- A 25 kg drone stands on two of these; 2,000 are needed a year.
- Datum: the middle of the skid. Two leg fittings hold it, 62 mm to each side, in round sleeves of 18.1 mm bore and 44 mm length. An M3 bolt crosses each sleeve's middle, square to the tube and 20 degrees from level.
- A rubber foot of 17.6 mm bore and 30 mm outside is pushed over the last 38 mm at each end. Only these feet touch the ground.
- The aircraft's centre of mass is 415 mm above the ground, over the middle. It must not tip forwards or backwards on a 20 degree slope.
- Worst landing: 736 N on one skid, shared by its two feet.
- Wet grass and dust, -20 to 50 °C.

The slope sets the least length: 415 × tan 20° = 151 mm to each side. I make the tube 492 mm long, so it reaches 246 mm and the aircraft tips only at about 30 degrees, which helps when a student lands while still moving.

That length has to be paid for in bending. Each foot pushes up with 368 N at about 228 mm from the middle, and the leg holds against it at 62 mm. Between the legs the moment is 368 × 0.166 = 61 N m. An 18 mm tube with a 1.5 mm wall has a section modulus of 296 mm³, so it sees 206 MPa. The bolt holes lie near mid-height, where bending pulls little, and take only 3% off the modulus: 213 MPa there. Drilled through top and bottom they would make it about 270. 6061-T6 yields at about 240: enough, with little to spare, and a landing on a single tip could bend it.

The tube is sawn, cross-drilled 3.2 mm at both legs in one jig, and anodised.

The model, in FreeCAD:

```python
"""Skid. Along Y, with a cross hole along X for the bolt of each leg fitting. On the aircraft X lies 20 degrees from level."""

import FreeCAD as App
import Part
from FreeCAD import Vector

LEG_WALL = 1.5
LEG_Y = 62
SKID_D = 18
SKID_L = 492

ALONG_X = Vector(1, 0, 0)
ALONG_Y = Vector(0, 1, 0)

start = Vector(0, -SKID_L / 2, 0)
skid = Part.makeCylinder(SKID_D / 2, SKID_L, start, ALONG_Y)
skid = skid.cut(Part.makeCylinder(SKID_D / 2 - LEG_WALL, SKID_L, start, ALONG_Y))
for s in (-1, 1):
    skid = skid.cut(Part.makeCylinder(3.2 / 2, 2 * SKID_D, Vector(-SKID_D, s * LEG_Y, 0), ALONG_X))

result = skid
Part.show(result)
```
